This is the turning body of a small robot arm. It carries two micro servos that face each other on the shoulder axis. Make 2,000 a year.

Datum: turning axis at this part's underside; x rear, y right, z up, in mm.
- Disc, 20 mm across, lying on top of the floor: 8 mm hub pointing down, four M3 threads on a 14 mm circle.
- Shoulder axis: x -16.5, z 28.
- Servos: case 22.8 x 12.2 mm, its middle 5.3 mm behind the shaft, M2 ear holes 28 mm apart. The right one seats at y 21, the left one's spacers at y -21.
- The right servo's screws are driven from the left. The left servo arrives with a crank on its shaft, 10 mm wide and 42 mm long, which must end up inside.
- Levelling link: M2.5 pivot at x 15.5, z 45.5, link face at y 19.9.
- A bearing post's M2.5 screw at x -16.5 must slide from y -10 to 1.
- Loads: 0.2 N·m from each micro servo, 0.15 N·m tilting, and 1.27 N·m turning, through the disc, when the servo below stalls.

Two parallel seats 42 mm apart and a floor between them make a U, folded from one piece of 1 mm 5052 sheet. All openings are laser-cut in the flat, then both walls are bent up with a 1 mm inside radius.

Each wall has the same window, 23.2 x 12.6 mm, with two 2.2 mm ear holes. The left wall's ear holes then lie opposite the right servo's screws, so a thin blade passes straight through. The left window is high enough for the 10 mm crank to go in on its servo. The crank is longer than the window, so it goes in tipped, tail first, and the servo is then swung square.

The floor has an 8.2 mm hole for the hub and four 3.2 mm holes. Tilting puts about 0.15 / 0.014 = 11 N on a disc screw, which is little for the sheet. A stall of the servo below puts 1.27 / (4 x 0.007) = 45 N sideways on each, or 45 / (3 x 1) = 15 MPa on the edge of its hole, which 5052 also bears easily. A 2.7 mm slot lets the post be set against the arm.

Walls are 60 mm long and 50 mm high, which leaves 3.1 mm of metal above the levelling pivot's hole. The top corners have a 6 mm radius for hands.

CAD program (CadQuery, mm):

```python
"""Turret."""

import cadquery as cq

SHEET = 1  # links, turret and brackets
BEND_R = 1  # inside radius of every bend
M2_HOLE, M25_HOLE, M3_HOLE = 2.2, 2.7, 3.2
WINDOW_PLAY = 0.4  # servo cases in their windows
DISC_HUB_D = 8
DISC_PCD = 14
DISC_PILOT = DISC_HUB_D + 0.2  # hole for its hub in the turret floor
MICRO_L, MICRO_W = 22.8, 12.2
MICRO_EAR_PITCH = 28
MICRO_X = (MICRO_L - MICRO_W) / 2  # middle of the case, from its shaft
MICRO_EARS = (MICRO_X - MICRO_EAR_PITCH / 2, MICRO_X + MICRO_EAR_PITCH / 2)
TURRET_L, TURRET_W, TURRET_H, TURRET_R = 60, 42, 50, 6
SHOULDER_X, SHOULDER_H = -16.5, 28  # from the base axis and the turret's underside
POST_SLOT = (-10, 1)  # y of its end centres, in the turret floor; the post is set against the arm
ANCHOR = (32, 17.5)  # levelling link's pivot, from the shoulder axis


def micro_window():
    """The window and the two ear holes for a micro servo whose shaft is on the shoulder axis."""
    return (
        cq.Workplane("XZ")
        .center(SHOULDER_X, SHOULDER_H)
        .moveTo(MICRO_X, 0)
        .rect(MICRO_L + WINDOW_PLAY, MICRO_W + WINDOW_PLAY)
        .pushPoints([(x, 0) for x in MICRO_EARS])
        .circle(M2_HOLE / 2)
        .extrude(TURRET_W, both=True)
    )


def post_slot():
    """The slot across the turret floor for the shoulder post's screw."""
    return (
        cq.Workplane("XY")
        .center(SHOULDER_X, sum(POST_SLOT) / 2)
        .slot2D(POST_SLOT[1] - POST_SLOT[0] + M25_HOLE, M25_HOLE, 90)
        .extrude(SHEET)
    )


inside = (
    cq.Workplane("XY", origin=(0, 0, SHEET))
    .box(TURRET_L, TURRET_W - 2 * SHEET, TURRET_H, centered=(True, True, False))
    .edges("|X and <Z")
    .fillet(BEND_R)
)
window = micro_window()  # alike in both walls; the left ear holes lie under the spacers
anchor = (  # anchor of the levelling link, right wall only
    cq.Workplane("XZ")
    .center(SHOULDER_X + ANCHOR[0], SHOULDER_H + ANCHOR[1])
    .circle(M25_HOLE / 2)
    .extrude(-TURRET_W)
)
disc = (  # 25T servo disc
    cq.Workplane("XY")
    .circle(DISC_PILOT / 2)
    .polarArray(DISC_PCD / 2, 0, 360, 4)
    .circle(M3_HOLE / 2)
    .extrude(SHEET)
)

turret = (
    cq.Workplane("XY")
    .box(TURRET_L, TURRET_W, TURRET_H, centered=(True, True, False))
    .edges("|X and <Z")
    .fillet(BEND_R + SHEET)
    .edges("|Y and >Z")
    .fillet(TURRET_R)
    .cut(inside)
    .cut(window)
    .cut(anchor)
    .cut(disc)
    .cut(post_slot())
)

result = turret
```
